Torque leaves a robot's wrist drive through one piece, which joins the reducer to the next arm section. Take the seam between the two as zero, positive toward the reducer.

The reducer's output ring is 42 mm across and starts at +1 mm. It is held by six M3 x 16 cap screws on a 36 mm circle, which pass its 5 mm and need 7 mm of thread in the bearing behind. The drive's housing has a 58 mm bore around it, which must not be touched. On the other side, the next section has a socket 54 mm in bore and 7 mm deep, open to the section's hollow inside, with six radial M3 screws at -3.4 mm that reach 4.85 mm into this piece. On the axis, a 20 x 3 mm shaft seal ends at +1 mm, and a 10 mm wire tube is pressed in from the reducer's side. Torque peaks at 11 Nm, with 20 Nm in a hard stop; 9,000 a year.

Twelve small screws hold in this piece or clamp through it, so I choose strong aluminium, 7075-T6, turned and then drilled.

A spigot 53.96 mm across fills the socket. Behind it a 57.4 mm rim butts against the socket's face and stays 0.3 mm clear of the housing's bore. A shallow 42 mm recess centres the reducer's ring.

The M3 x 16 screws fix the floor's thickness: 16 - 5 - 7 = 4 mm. Their heads sink into 6 mm counterbores from the back. The radial threads lie halfway between these, 30° away, so the two sets of holes never meet. In a hard stop each radial screw carries 20,000 / 27 / 6 = 123 N.

The seal's 20 mm seat is 3 mm deep. Beyond it, a hub standing 2 mm past the spigot lengthens the wire tube's press fit to 7 mm.

CAD program (build123d, mm):

```python
"""Size 0 output flange."""

from dataclasses import dataclass
from functools import cache
from math import cos, radians, sin, tan
from build123d import *

WRIST_LENGTH = 85.35
BAND = 1.2
SEAM_GAP = 0.3
PLAY = 0.04
LEAD = 0.5
PITCH = {2: 0.4, 3: 0.5, 4: 0.7, 6: 1.0}
CLEAR = {2: 2.4, 3: 3.4, 4: 4.5, 5: 5.5, 6: 6.6}
MARK_D, MARK_DEPTH, MARK_Z = 1.5, 0.3, 2.5  # the dots by which spigot and collar are lined up
DRAFT = 1
BULKHEAD = 6
NOSE_SEAL_OD = 20
SEAL_W = 3
HUB_H = 3.5
TUBE_D = 10
TUBE_HUB_D = 15
TUBE_HUB_H = 2
SPLINE_Z = 1
FLANGE_RIM = 2.5
FLANGE_FLOOR = 4
CARRIER_T = 3
CARRIER_SPIGOT = 2
PRELOAD_T = 1
STAR_Z = 2.5
STAR_T = 1.5
WASHER_T = 0.8
CODE_RING_Z = 7.7
BOARD_POST = 12
PLATE_POST = 10
BOARD_T = 1.6
PLATE_T = 1.5
DISC_Z = STAR_Z + STAR_T + WASHER_T


def slope(angle):
    return tan(radians(angle))


def polar(r, angle):
    return r * cos(radians(angle)), r * sin(radians(angle))


def circle_of(r, count, start=0):
    return [polar(r, start + k * 360 / count) for k in range(count)]


@dataclass(frozen=True)
class Size:
    """One joint size. z runs from the seam toward the reducer."""
    name: str
    r: float
    wall: float
    port_z: float
    port: float
    collar: float
    spigot_r: float
    screw: int
    screws: int
    mouth_z: float
    mouth_angle: float
    lid_z: float
    lid_angle: float
    lid_edge: float
    bead_h: float
    post_r: float
    post_angle: float
    lid_post: float
    gear: int
    gear_r: float
    pitch_r: float
    spline_r: float
    spline_t: float
    brim_t: float
    seat_z: float
    gear_screw: int
    stator_r: float
    rotor_r: float
    stack: float
    winding: float
    motor_amps: float
    motor_ohms: float
    brake_angle: float
    disc_t: float
    disc_free: float
    disc_h: float
    lid_ribs: tuple = ()

    band_r = property(lambda s: s.r - BAND)
    room_r = property(lambda s: s.spigot_r + 2)
    screw_z = property(lambda s: s.collar / 2 - 0.1)
    screw_l = property(lambda s: 2 * s.screw + 2)
    screw_angles = property(lambda s: [(k + 0.5) * 360 / s.screws for k in range(s.screws)])
    thread_l = property(lambda s: s.screw_l - (s.band_r - s.spigot_r) + 1)
    gear_holes = property(lambda s: [polar(s.gear_r - 3, a) for a in s.screw_angles])
    spline_holes = property(lambda s: circle_of(s.spline_r - 3, s.screws))
    spline_top = property(lambda s: SPLINE_Z + s.spline_t)
    centring_r = property(lambda s: s.pitch_r + 2)
    tube_z = property(lambda s: -s.collar - TUBE_HUB_H)
    brim_z = property(lambda s: s.seat_z - s.brim_t)
    floor_z = property(lambda s: s.seat_z + BULKHEAD)
    seal_z = property(lambda s: s.seat_z - HUB_H + 1)
    front_z = property(lambda s: s.floor_z + PRELOAD_T)
    stack_z = property(lambda s: s.floor_z + 1 + s.winding)
    deck_z = property(lambda s: s.stack_z + s.stack + s.winding + 1 + CARRIER_SPIGOT)
    lead_z = property(lambda s: s.stack_z + s.stack + s.winding / 2)
    carrier_top = property(lambda s: s.deck_z + CARRIER_T)
    nut_z = property(lambda s: s.carrier_top + DISC_Z + s.disc_h)
    magnet_z = property(lambda s: s.carrier_top + CODE_RING_Z)
    board_z = property(lambda s: s.carrier_top + BOARD_POST)
    board_top = property(lambda s: s.board_z + BOARD_T)
    plate_z = property(lambda s: s.board_top + PLATE_POST)
    plate_top = property(lambda s: s.plate_z + PLATE_T)
    boss_z = property(lambda s: s.plate_top + s.lid_post)
    top_z = property(lambda s: s.mouth_z + s.r * slope(s.mouth_angle))
    deck_r = property(lambda s: s.post_r + 3.2)
    plate_r = property(lambda s: s.post_r - 9)
    board_flat = property(lambda s: s.post_r - 2)
    carrier_flat = property(lambda s: s.board_flat + 0.5)
    guard_r = property(lambda s: s.carrier_flat - 0.1)
    post_angles = property(lambda s: [s.post_angle, 180, -s.post_angle])
    posts = property(lambda s: [polar(s.post_r, a) for a in s.post_angles])
    brake_r = property(lambda s: s.stator_r + 4)
    brake_at = property(lambda s: polar(s.brake_r, s.brake_angle))
    brake_place = property(lambda s: Rot(0, 0, s.brake_angle) * Pos(s.brake_r, 0, 0))
    tie_r = property(lambda s: s.post_r - 6.5)
    socket_r = property(lambda s: s.post_r - 2.5)
    socket_angles = property(lambda s: {"port": s.post_angle + 35, "tube": 140, "brake": 87 + s.brake_angle / 2, "motor": 276})
    encoder_socket = property(lambda s: (s.board_flat - 3.5, 0))
    mouth = property(lambda s: Plane(Pos(0, 0, s.mouth_z) * Rot(0, -s.mouth_angle, 0)))
    lid_top = property(lambda s: Plane(Pos(0, 0, s.lid_z) * Rot(0, -s.lid_angle, 0)))

    def inner_r(self, z):
        return self.r - self.wall - (self.top_z - z) * slope(DRAFT)


SIZE0 = Size("Size 0", r=31.5, wall=2.2, port_z=43.7, port=WRIST_LENGTH - 43.7, collar=7, spigot_r=27, screw=3, screws=6,
             mouth_z=73.5, mouth_angle=14, lid_z=88.5, lid_angle=4, lid_edge=5, bead_h=3.5, post_r=25, post_angle=52, lid_post=6,
             gear=11, gear_r=29, pitch_r=14, spline_r=21, spline_t=5, brim_t=2.5, seat_z=21, gear_screw=20,
             stator_r=19, rotor_r=12, stack=12, winding=2.5, motor_amps=2.3, motor_ohms=1.5,
             brake_angle=240, disc_t=0.35, disc_free=0.85, disc_h=0.6)


def half_section(points, plane=Plane.XZ):
    """A sketch through (r, z) corners; a third number rounds that corner."""
    corners = [p for k, p in enumerate(points) if p[:2] != points[k - 1][:2]]
    with BuildSketch(plane) as sketch:
        with BuildLine():
            Polyline([p[:2] for p in corners], close=True)
        make_face()
        for r, z, radius in (p for p in corners if len(p) == 3):
            fillet(sketch.vertices().sort_by_distance((r, z, 0))[0], radius)
    return sketch.sketch


def circles(places, d, z):
    with BuildSketch(Plane.XY.offset(z)) as sketch:
        with Locations(*places):
            Circle(d / 2)
    return sketch.sketch


def drill(places, d, z, depth):
    """Holes from the height z, upward if the depth is positive."""
    extrude(circles(places, d, z), depth, mode=Mode.SUBTRACT)


def screw_places(s, r):
    """The radial screws of a connection, at radius r, each with its z pointing outward."""
    return [Rot(0, 0, a) * Pos(r, 0, -s.screw_z) * Rot(0, 90, 0) for a in s.screw_angles]


def mark_place(r):
    return Pos(r, 0, -MARK_Z) * Rot(0, 90, 0)


def tap_spigot(s, seam, depth, pilot=0):
    with Locations([seam * place for place in screw_places(s, s.spigot_r)]):
        Hole(s.screw / 2, depth)
        if pilot:
            Hole((s.screw - PITCH[s.screw]) / 2, depth + pilot)
    with Locations(seam * mark_place(s.spigot_r)):
        Hole(MARK_D / 2, MARK_DEPTH)


def spigot_outline(s):
    r = s.spigot_r - PLAY / 2
    return [(r - LEAD, -s.collar), (r, LEAD - s.collar), (r, 0)]


def flange_outline(s):
    """Outside and inside of the output flange, each from its back to the gear."""
    rim_r, floor = s.room_r - SEAM_GAP, SPLINE_Z - SEAL_W
    outside = [(TUBE_HUB_D / 2 - LEAD, s.tube_z), (TUBE_HUB_D / 2, s.tube_z + LEAD), (TUBE_HUB_D / 2, -s.collar),
               *spigot_outline(s), (rim_r, 0), (rim_r, FLANGE_RIM)]
    inside = [(TUBE_D / 2, s.tube_z), (TUBE_D / 2, floor), (NOSE_SEAL_OD / 2, floor),
              (NOSE_SEAL_OD / 2, SPLINE_Z - LEAD), (NOSE_SEAL_OD / 2 + LEAD, SPLINE_Z), (s.spline_r, SPLINE_Z),
              (s.spline_r, FLANGE_RIM - LEAD), (s.spline_r + LEAD, FLANGE_RIM)]
    return outside, inside


def turned_section(outside, inside):
    return half_section(outside + inside[::-1])


def make_output_flange(s):
    with BuildPart() as flange:
        revolve(turned_section(*flange_outline(s)), Axis.Z)
        drill(s.spline_holes, CLEAR[3], -s.collar, s.collar + SPLINE_Z)
        drill(s.spline_holes, 6, SPLINE_Z - FLANGE_FLOOR, -s.collar)
        tap_spigot(s, Location(), s.thread_l, 3 * PITCH[s.screw])
    return flange.part


@cache
def piece(make, *sizes):
    return make(*sizes)


result = piece(make_output_flange, SIZE0)
```
